This upright holds the roll motor of a camera gimbal above its base plate. Heights count from the plate's top face.

- Base plate: a groove 0.4 mm deep and up to 30 mm long, cut to suit the foot, with two 2.2 mm holes 17 mm apart, reached from below.
- Motor axis: 46 mm up, parallel to the plate.
- Motor housing: a cup, 36.5 mm outside and 28.5 mm inside. Its rim has three M2 threads on a 32.5 mm circle, one straight up from the axis. The 27.5 mm rotor passes through this part.
- A rotating arm starts 7 mm ahead of the rim. This part and its screw heads must stay behind it.
- Load: 18 N away from the base plate in a hard landing, 44.5 mm ahead of the rim.
- Three motor and sensor leads come down the rear and must be held about 9 mm up.
- 15,000 a year.

A flat arm does this job, so it is fine-blanked from 6061-T6. The foot's end is then milled square and tapped, and the ring drilled in a jig.

The thickness is 4 mm: an M2 thread in the foot's edge keeps 1 mm of metal on each side, and with 1.6 mm screw heads the arm ahead still has 1.4 mm. The ring repeats the cup's 36.5 and 28.5 mm, so it covers the rim and clears the rotor by 0.5 mm.

The length from axis to foot is 46.4 mm, which includes the groove. The foot flares from 20 to 26 mm to take screws 17 mm apart.

Two slots, 3.5 mm wide, leave a 5 mm rib between them for a cable tie round the leads. At the slots 13 × 4 mm remains. The landing bends it with 18 N × 42.5 mm, about 22 MPa.

The part in CadQuery (millimetres):

```python
"""Post, lying flat: z is the motor's axis, z = 0 the face on the cup's rim, and the foot points to +x."""

import cadquery as cq

PLATE_T = 2
SEAT_DEPTH = 0.4
DAMPER_H = 23
FLANGE_T = 2
CARRIER_Z = DAMPER_H - FLANGE_T - PLATE_T
CARRIER_TOP = CARRIER_Z + PLATE_T
AXIS_Z = 67
M2, M2_PITCH, M2_CLEAR = 2, 0.4, 2.2
BLIND_THREAD, BLIND_DRILL = 5, 6.5  # every blind M2 hole
FRAME_T = 4
TUMBLED_EDGE = 0.2
BLEND_R = 3.5
NECK_W = 20
POST_FOOT = 26
FLARE_L = 6
FOOT_L = 6
SLOT_W, SLOT_Y = 3.5, 4.25
SLOT_FROM, SLOT_END = 19.5, 5.5  # from the motor's axis, and from the foot
JOINT_PITCH = 17  # the two M2 screws in the foot
CUP_D = 36.5
CUP_BORE = 28.5
RIM_CIRCLE, RIM_TURN = 32.5, 60
POST_L = AXIS_Z - CARRIER_TOP + SEAT_DEPTH
JOINT_Y = (-JOINT_PITCH / 2, JOINT_PITCH / 2)


def break_edges(part, size=TUMBLED_EDGE):
    """Breaks the outlines of a plate's two faces."""
    edges = [e for face in part.faces("<Z or >Z").vals() for e in face.outerWire().Edges()]
    return part.newObject(edges).chamfer(size)


def blind_hole():
    """An M2 thread with its drilled run-out, sunk toward -z."""
    core = (M2 - M2_PITCH) / 2
    return (
        cq.Workplane("XZ")
        .polyline([(0, 0), (0, -BLIND_DRILL - 0.6 * core), (core, -BLIND_DRILL), (core, -BLIND_THREAD), (M2 / 2, -BLIND_THREAD), (M2 / 2, 0)])
        .close()
        .revolve(360, (0, 0, 0), (0, 1, 0))
    )


def arm(head_d, neck_w, foot_w, length, foot_l, flare_l, slot_from, slot_to):
    """A round head, a neck with two slots, and a flared foot."""
    side = [(0, neck_w / 2), (length - foot_l - flare_l, neck_w / 2), (length - foot_l, foot_w / 2), (length, foot_w / 2)]
    slots = (
        cq.Workplane("XY")
        .pushPoints([((slot_from + slot_to) / 2, y) for y in (-SLOT_Y, SLOT_Y)])
        .slot2D(slot_to - slot_from, SLOT_W)
        .extrude(FRAME_T)
    )
    return (
        cq.Workplane("XY")
        .polyline([(x, -y) for x, y in side] + side[::-1])
        .close()
        .extrude(FRAME_T)
        .union(cq.Workplane("XY").circle(head_d / 2).extrude(FRAME_T))
        .edges("|Z")
        .filter(lambda e: 1 < e.Center().x < length - 1)
        .fillet(BLEND_R)
        .cut(slots)
    )


length = POST_L
foot_w = POST_FOOT

holder = break_edges(arm(CUP_D, NECK_W, foot_w, length, FOOT_L, FLARE_L, SLOT_FROM, length - SLOT_END))
holder = holder.cut(cq.Workplane("XY").circle(CUP_BORE / 2).extrude(FRAME_T))
holder = holder.cut(
    cq.Workplane("XY").polarArray(RIM_CIRCLE / 2, RIM_TURN, 360, 3).circle(M2_CLEAR / 2).extrude(FRAME_T)
)

# The two tapped holes in the end of a plate.
for y in JOINT_Y:
    holder = holder.cut(blind_hole().rotate((0, 0, 0), (0, 1, 0), 90).translate((length, y, FRAME_T / 2)))

result = holder
```
